On each aileron of a drone, a lever turns the pushrod's pull into rotation. Take the hinge line as zero. The rod's ball link is held by an M3 screw 26 mm straight below it, and its seat lies flat against the lever's side. The aileron is a hollow wedge with 0.8 mm skins, 18.8 mm high inside at 8 mm behind the hinge and closing to nothing at 65 mm. A slot in the lower skin runs from 20.6 to 39.5 mm behind the hinge, between two ribs with a 2.1 mm gap, where the lever can be bonded. The stalled servo pulls with 75 N at neutral and about 108 N with the aileron fully up, where its arm stands aslant, the ball's centre stands 4.5 mm off the lever's face, and the surface swings 25° each way. The series needs 300 a year.

The rib gap allows 2 mm plus glue, so the horn is 2 mm 6061-T6 sheet, laser-cut, tumbled and anodised. From the ball to the skin the lever is about 19 mm, so 75 N gives 1.4 N m. The tab is 18 mm wide there: 1,425 / (2 x 18² / 6) = 13 MPa. The ball pulls 4.5 + 1 = 5.5 mm beside the sheet's middle. That twists the tab, with 75 x 5.5 / (18 x 2² / 3) = 17 MPa of shear, and bends the eye sideways, where only 10.4 - 3.2 = 7.2 mm of metal is left beside the hole: 75 x 5.5 / (7.2 x 2² / 6) = 86 MPa. With the aileron fully up, the 108 N has a lever of about 27 mm on the tab, which makes 27 MPa there and 124 MPa at the eye. That is the worst, and about half the yield of 240 MPa.

The tab goes up through the slot and ends just under the upper skin, so it is bonded between the ribs over the wedge's full height. Outside, the horn widens by 6 mm ahead of the tab and 4 mm behind it. These shoulders stop 0.2 mm from the skin. The tab's top, only 0.05 mm under the upper skin, meets it first and so sets the depth as the horn is pushed in.

The arm narrows forward to a round eye, 10.4 mm across with a 3.2 mm hole, directly below the hinge.

CAD program (build123d, mm):

```python
"""Aileron horn, lying flat: the hinge line is the origin, x points aft and y up."""

from collections import namedtuple
from build123d import *

GLUE = 0.1
FLAP_CHORD = 65
FLAP_SHOULDER = 8
FLAP_SKIN = 0.8
HORN_R = 26
HORN_T = 2
HORN_TAB = (21, 39)


def curve(points):
    return Edge.make_spline([Vector(p) for p in points], parameters=list(range(len(points))))


def loop(*runs):
    """A closed wire. A list is a smooth curve, anything else a corner; straight lines join them."""
    ends = [(Vector(r[0]), Vector(r[-1])) if isinstance(r, list) else (Vector(r), Vector(r)) for r in runs]
    edges = []
    for run, (_, a), (b, _) in zip(runs, ends, ends[1:] + ends[:1]):
        if isinstance(run, list):
            edges.append(curve(run))
        if (a - b).length > 1e-6:
            edges.append(Edge.make_line(a, b))
    return Wire(edges)


def outline(*runs):
    face = Face(loop(*runs))
    return face if face.normal_at().Z > 0 else -face


def disc(x, y, d):
    return Face(Wire.make_circle(d / 2, Plane((x, y, 0))))


Flap = namedtuple("Flap", "length half hinges ribs slope droop throw")
AILERON = Flap(606, 10.2, (-275, -90, 90, 275), (-301, -150, 150, 301), 7, 25, 25)


def plate(thick, shapes, cuts=(), keep=None):
    """A flat piece about z = 0: the shapes, within keep, less the cuts."""
    with BuildPart() as part:
        with BuildSketch():
            add(shapes)
            if keep:
                add(keep, mode=Mode.INTERSECT)
            if cuts:
                add(list(cuts), mode=Mode.SUBTRACT)
        extrude(amount=thick / 2, both=True)
    return part.part


def flap_inside(flap, y):
    """Half the height between the skins, at a distance y behind the hinge."""
    return flap.half - FLAP_SKIN + (GLUE / 2 - flap.half + FLAP_SKIN) * (y - FLAP_SHOULDER) / (FLAP_CHORD - FLAP_SHOULDER)


flap = AILERON

a, b = HORN_TAB
root = lambda y: -flap_inside(flap, y) - FLAP_SKIN - 0.2
arm = outline((a, flap_inside(flap, a) - GLUE / 2), (a, root(a)), (a - 6, root(a - 6)), (-3.6, -HORN_R + 3.4), (2, -HORN_R - 4.5), (b + 4, root(b + 4) - 2),
              (b + 4, root(b + 4)), (b, root(b)), (b, flap_inside(flap, b) - GLUE / 2))

result = plate(HORN_T, [arm, disc(0, -HORN_R, 10.4)], [disc(0, -HORN_R, 3.2)])
```
